Each wheel of a sewer crawler has its own short axle, which carries the wheel outside the sealed body and the drive inside. Positions are along the axle, from the crawler's middle plane.

- Two 6901 bearings (12 mm bore): 25.8 to 31.8 and 39.5 to 45.5 mm, with a spacer between.
- Rubber seal lips for a 15 mm shaft run between 48 and 55 mm, in gritty water; they are pushed on from the wheel's end.
- Drive parts with 10 mm bores and 3 mm keyways fill 10 to 25.8 mm. An M4 end screw and washer must clamp them and the bearings' inner rings together.
- The wheel flange has a 10 mm hexagon from 58 to 64.5 mm and is clamped by an M5 screw and washer.
- Torque up to 3.8 N m; up to 460 N across at 72 mm.
- 600 a year.

Grit under the seal lips wears a soft shaft, so I choose stainless 420, which can be hardened. The 15 mm land from 45.5 to 55.8 mm is induction-hardened and ground. A cone down to 13 mm leads the lips on to it.

The axle is turned, with all seats in one chucking. The 12 mm seat is ground for the bearings and ends at the land's shoulder. Its inner step is at 26.3 mm and the axle's end at 10.5 mm, each 0.5 mm back from the parts that bear there, so the M4 screw clamps the rings and not the axle. The outer end stops at 64.2 mm for the same reason.

Bending is worst at the outer bearing: 460 N x 29.5 mm = 13.6 N m on 12 mm gives 80 MPa, which is low for this steel. But where the seat meets the land's shoulder, at 45.5 mm, a sharp corner couldn't be ground, and a turning axle would start to crack there. So this corner has a radius of 0.2 mm, which the bearing's own 0.3 mm corner clears. The 72 MPa there (460 N x 26.5 mm on 12 mm) peaks at about 2.5 times as much, 180 MPa, which the steel still bears. A milled hexagon carries the wheel's torque, and a 3 mm key, sunk 1.8 mm, the drive's.

The part in CadQuery (millimetres):

```python
"""Stub axle. z = 0 is the crawler's middle plane"""

from math import cos, radians, tan
import cadquery as cq

PITCH = {2: 0.4, 3: 0.5, 4: 0.7, 5: 0.8, 6: 1, 8: 1.25, 10: 1.5}
AXLE_BEARING = (12, 15.8, 24, 6)  # 6901-2RS
BEARING_BORE, _, _, BEARING_W = AXLE_BEARING
LIP_SEAL_BORE = 15
INNER_BEARING_X, OUTER_BEARING_X = 25.8, 39.5
AXLE_INNER_D, AXLE_HEX, AXLE_LEAD_D = 10, 10, 13
STACK_X = 10
AXLE_LAND_END, AXLE_HEX_X, AXLE_END = 55.8, 58, 64.2  # a cone leads the seals' lips from the hexagon on to the hardened land
AXLE_START, AXLE_STEP = STACK_X + 0.5, INNER_BEARING_X + 0.5  # step and inner end stand back, so that the end screw clamps the rings and not the axle
AXLE_JOURNAL, AXLE_SHOULDER = BEARING_BORE + 0.01, OUTER_BEARING_X + BEARING_W  # 12 m5, ground up to a 0.2 radius at the shoulder, which clears the bearing's 0.3 corner
AXLE_OUTSIDE = [(AXLE_INNER_D - 0.03, AXLE_START, 0.3), (AXLE_INNER_D - 0.03, AXLE_STEP, -0.5), (AXLE_JOURNAL, AXLE_STEP, 0.3), (AXLE_JOURNAL, AXLE_SHOULDER, -0.2),
                (LIP_SEAL_BORE, AXLE_SHOULDER), (LIP_SEAL_BORE, AXLE_LAND_END), (AXLE_LEAD_D, AXLE_HEX_X), (AXLE_LEAD_D, AXLE_END, 1.5)]
AXLE_HOLES = {4: (10, 12), 5: (10.5, 12.5)}  # thread and drill depth in the inner and the outer end
KEY_W = 3
KEY_L = 14
KEY_SUNK = 1.8


def turned(outside):
    """A turned piece about z. A corner is (diameter, z); a third number is its chamfer or, if negative, its radius."""
    corners = outside + [(0, outside[-1][1]), (0, outside[0][1])]
    piece = (
        cq.Workplane("XZ")
        .polyline([(c[0] / 2, c[1]) for c in corners])
        .close()
        .revolve(360, (0, 0, 0), (0, 1, 0))
    )
    for d, z, size in (c for c in corners if len(c) == 3):
        edge = piece.edges("%CIRCLE").filter(
            lambda e: abs(e.radius() - d / 2) < 1e-3 and abs(e.Center().z - z) < 1e-3
        )
        piece = edge.chamfer(size) if size > 0 else edge.fillet(-size)
    return piece


def tapped_hole(size, thread, drill):
    """A blind tapped hole down from z = 0, with its drill's point."""
    core = size - PITCH[size]
    return turned([(0.01, -drill - core / 2 * tan(radians(20))), (core, -drill), (core, -thread), (size, -thread), (size, 0)])


def make_key():
    return (
        cq.Workplane(cq.Plane(origin=(0, 0, 0), xDir=(0, 0, 1), normal=(1, 0, 0)))
        .moveTo(0, -KEY_W / 2)
        .lineTo(KEY_L - KEY_W / 2, -KEY_W / 2)
        .threePointArc((KEY_L, 0), (KEY_L - KEY_W / 2, KEY_W / 2))
        .lineTo(0, KEY_W / 2)
        .close()
        .extrude(KEY_W)
    )


around_hex = (
    cq.Workplane("XY", origin=(0, 0, AXLE_HEX_X))
    .transformed(rotate=(0, 0, 30))
    .circle(LIP_SEAL_BORE)
    .polygon(6, (AXLE_HEX - 0.05) / cos(radians(30)))
    .extrude(AXLE_END - AXLE_HEX_X)
)

axle = (
    turned(AXLE_OUTSIDE)
    .cut(around_hex)
    .cut(make_key().translate((AXLE_INNER_D / 2 - KEY_SUNK, 0, AXLE_START)))
    .cut(tapped_hole(4, *AXLE_HOLES[4]).rotate((0, 0, 0), (1, 0, 0), 180).translate((0, 0, AXLE_START)))
    .cut(tapped_hole(5, *AXLE_HOLES[5]).translate((0, 0, AXLE_END)))
)

result = axle
```
